The holding brake's friction disc needs a hub that turns it with the shaft but lets it float lengthwise by 0.2 mm. Measure from the hub's front face, which stops against a 16 mm shaft shoulder.

Shaft seat: 14.015 to 14.023 mm, 7 mm long, of which a 13.5 mm grinding relief takes the first 1.5 mm, with a 3 × 3 × 6 key that stands to radius 8.2. The hub must never work loose on it. The disc is 1.2 mm steel with a 19 mm square opening, corners R2.5. It lies between 4.9 and 6.1 mm when the brake holds, and goes onto the hub from behind during assembly. A fixed plate with a 26 mm bore surrounds the hub from 1.6 to 3.5 mm, and the armature begins at 7.5 mm.

Torque reaches 2.3 Nm either way when the brake slips. It runs dry, among lining dust. Quantity: 20,000 a year.

A square outside and a keyway inside would need milling and broaching on each hub. Pressing and sintering steel forms both at once, and only the bore is reamed afterwards.

The square is 18.9 mm, 0.1 mm under the disc's opening, so the disc slides; the price is about 1° of rotary play. Corners of R3 clear the disc's R2.5 and keep the hub 24.2 mm across, inside the plate's 26 mm. At 7 mm long it stops 0.5 mm before the armature. The last 0.9 mm tapers from 18.5 to 17 mm to lead the disc on. A ledge 0.2 mm wide remains at the taper's foot, which spares the press punch a sharp edge. The disc can catch on it, so centre the disc before the hub enters.

The bore is 14 H6, which makes every pair 0.004 to 0.023 mm tight. The keyway points at a corner of the square. There about 2.6 mm of metal remains, and 1.6 mm at the tapered end; under a flat it would be 0.95 mm, and nothing at that end. At 2.3 Nm the key's flank sees about 110 MPa. R0.5 in the keyway's corners eases the stress from the press fit.

The model, in build123d:

```python
"""Brake hub."""

from build123d import *

LEAD_IN = 0.5
BRAKE_SEAT_D = 14
SQUARE = 19
SQUARE_R = 3
SQUARE_PLAY = 0.1
SQUARE_TURN = 45
BRAKE_HUB_L = 7
BRAKE_HUB_LEAD = 0.9
HUB_KEY_W = 3
HUB_KEYWAY_TO = 8.5
HUB_KEYWAY_R = 0.5
HUB_KEY_PLAY = 0.05


def rearward(z):
    return Plane.XY.offset(z)


def drafted(sketch, length, angle):
    """A sketch drawn along its normal, its walls leaning in by the draft angle."""
    with BuildPart() as prism:
        extrude(sketch, amount=length)
        base = Plane(sketch.faces()[0])
        draft([f for f in prism.faces() if abs(f.normal_at().dot(base.z_dir)) < 0.5], base, angle)
    return prism.part


def hub_bore(d):
    with BuildSketch() as sketch:
        Circle(d / 2)
        with PolarLocations(0, 1, 90 - SQUARE_TURN):
            RectangleRounded(HUB_KEYWAY_TO, HUB_KEY_W + HUB_KEY_PLAY, HUB_KEYWAY_R, align=(Align.MIN, Align.CENTER))
    return sketch.sketch


bore = BRAKE_SEAT_D

with BuildPart() as part:
    with BuildSketch():
        RectangleRounded(SQUARE - SQUARE_PLAY, SQUARE - SQUARE_PLAY, SQUARE_R)
    extrude(amount=BRAKE_HUB_L - BRAKE_HUB_LEAD)
    # Lead-in for the disc
    with BuildSketch(rearward(BRAKE_HUB_L - BRAKE_HUB_LEAD), mode=Mode.PRIVATE) as land:
        RectangleRounded(SQUARE - LEAD_IN, SQUARE - LEAD_IN, SQUARE_R - 0.2)
    add(drafted(land.sketch, BRAKE_HUB_LEAD, 40))
    extrude(hub_bore(bore), amount=BRAKE_HUB_L, mode=Mode.SUBTRACT)

result = part.part
```
